Two batteries stand side by side across a mobile robot and need a tray. Each is 165 mm across the robot, 175 mm along it and 125 mm high, and weighs 3.9 kg. They stand on a 4 mm rubber mat and must slide out to the left and right.

Datum: the middle of the pair, x across and y rearward. The tray lies on a steel bridge with four 5.5 mm holes at x ±22, y −52 and +18. Eight castor nuts, 11 mm wide and 4 mm high, stand up from the bridge at x ±100 and ±148, y −41 and +7. The mat is cut out over them, and 14 mm wide over the four holes.

Two M6 rods at x ±168.8, y 0 pull a clamp down over the batteries, and leave sideways with their nuts on.

Free room is x ±188, y −100 to +91. Braking adds 18 N along y. Twenty a year.

Sliding the batteries out sideways means open ends, so the tray is a channel: 2 mm 5052-H32, laser cut, folded twice and powder coated. No tool is needed for 20 a year.

It is 356 mm long and 176.6 mm wide inside, which leaves 0.8 mm each side of a battery. The lips stand 20 mm above the floor of the tray. With the mat in place they hold the lowest 16 mm of the batteries against braking.

The rods sit in 6.6 mm slots that run out at the tray's ends. A rod with its nuts loosened slides out without being unscrewed.

Four 5.5 mm holes take M5 button-head screws into the bridge; their heads are 2.75 mm high and stay below the top of the mat. Eight 13 mm holes clear the castor nuts by 1 mm all round, so the tray lies flat on the bridge; the nuts end inside the mat's cut-outs.

The model, in build123d:

```python
"""Battery tray."""

from build123d import *

SKIN = 2  # the tray's sheet, also its inside bend radius
CASTOR_X = 124
CASTOR_Y = 205
CASTOR_PITCH = 48
BATTERY = (165, 175, 125)
BATTERY_Y = -188
TRAY_L = 356
TRAY_LIP = 22
TRAY_PITCH = (44, 70)
TRAY_SCREW_Y = -CASTOR_Y
BATTERY_PLAY = 0.8
CLEAR = {3: 3.4, 4: 4.5, 5: 5.5, 6: 6.6}
CLINCH = {3: (4.2, 6.3, 1.5), 4: (5.4, 7.9, 2), 6: (8.7, 11, 4)}  # hole, body and height of a self-clinching nut
CLAMP_ROD_X = BATTERY[0] + BATTERY_PLAY + 6 / 2


def grid(pitch, at=(0, 0)):
    return [(at[0] + i * pitch[0] / 2, at[1] + j * pitch[1] / 2) for i in (1, -1) for j in (-1, 1)]


def pair(x, y):
    return [(x, y), (-x, y)]


CASTOR_HOLES = [p for at in pair(CASTOR_X, 0) for p in grid((CASTOR_PITCH, CASTOR_PITCH), at)]
TRAY_HOLES = grid(TRAY_PITCH)


def beside(points, by, closed=False):
    """The line through the points, shifted to its left."""
    corners = [Vector(p) for p in points]
    ends = corners[1:] + corners[:closed]
    sides = [Vector(0, 0, 1).cross(b - a).normalized() for a, b in zip(corners, ends)]
    before, after = (sides[-1:] + sides[:-1], sides) if closed else (sides[:1] + sides, sides + sides[-1:])
    return [tuple(p + (m + n) * (by / (1 + m.dot(n))))[:2] for p, m, n in zip(corners, before, after)]


def outline(points, radii=0):
    """A polygon with rounded corners: one radius for all, or one for each."""
    radii = radii if isinstance(radii, list) else [radii] * len(points)
    with BuildSketch(mode=Mode.PRIVATE) as sketch:
        area = sum(a[0] * b[1] - b[0] * a[1] for a, b in zip(points, points[1:] + points[:1]))
        Polygon(*(points if area > 0 else points[::-1]), align=None)
        for point, radius in zip(points, radii):
            if radius:
                fillet(sketch.vertices().sort_by_distance(point)[0], radius)
    return sketch.sketch


def folded(points, t=SKIN, radii=None):
    """The section of a sheet that lies to the left of the points, with these inside radii at its bends."""
    radii = radii or [t] * (len(points) - 2)
    left = [(Vector(b) - Vector(a)).cross(Vector(c) - Vector(b)).Z > 0 for a, b, c in zip(points, points[1:], points[2:])]
    near = [0, *(r + t * turn for r, turn in zip(radii, left)), 0]
    far = [0, *(r + t * (not turn) for r, turn in zip(radii, left)), 0]
    return outline(points + beside(points, t)[::-1], near + far[::-1])


def holes(points, d, plane=Plane.XY, depth=None):
    """Tools to cut round holes in the open part: through all, or from the plane to that depth."""
    with BuildSketch(plane, mode=Mode.PRIVATE) as sketch:
        with Locations(*points):
            Circle(d / 2)
    return extrude(sketch.sketch, amount=-depth if depth else 1000, both=not depth, mode=Mode.PRIVATE)


def cut(*tools):
    add(list(tools), mode=Mode.SUBTRACT)


def channel(width, lip):
    return folded([(-width / 2, lip), (-width / 2, 0), (width / 2, 0), (width / 2, lip)])


def rod_slots():
    """Open at the ends of tray and clamp, so that rods and batteries come out sideways."""
    with BuildSketch(mode=Mode.PRIVATE) as slots:
        with Locations(*pair(TRAY_L / 2, 0)):
            SlotCenterToCenter(TRAY_L - 2 * CLAMP_ROD_X, CLEAR[6])
    return extrude(slots.sketch, SKIN, mode=Mode.PRIVATE)


shift = TRAY_SCREW_Y - BATTERY_Y
with BuildPart() as tray:
    extrude(Plane.YZ * channel(BATTERY[1] + 2 * (SKIN + BATTERY_PLAY), TRAY_LIP), TRAY_L / 2, both=True)
    cut(holes([(x, y + shift) for x, y in TRAY_HOLES], CLEAR[5]), holes([(x, y + shift) for x, y in CASTOR_HOLES], CLINCH[6][1] + 2), rod_slots())

result = tray.part
```
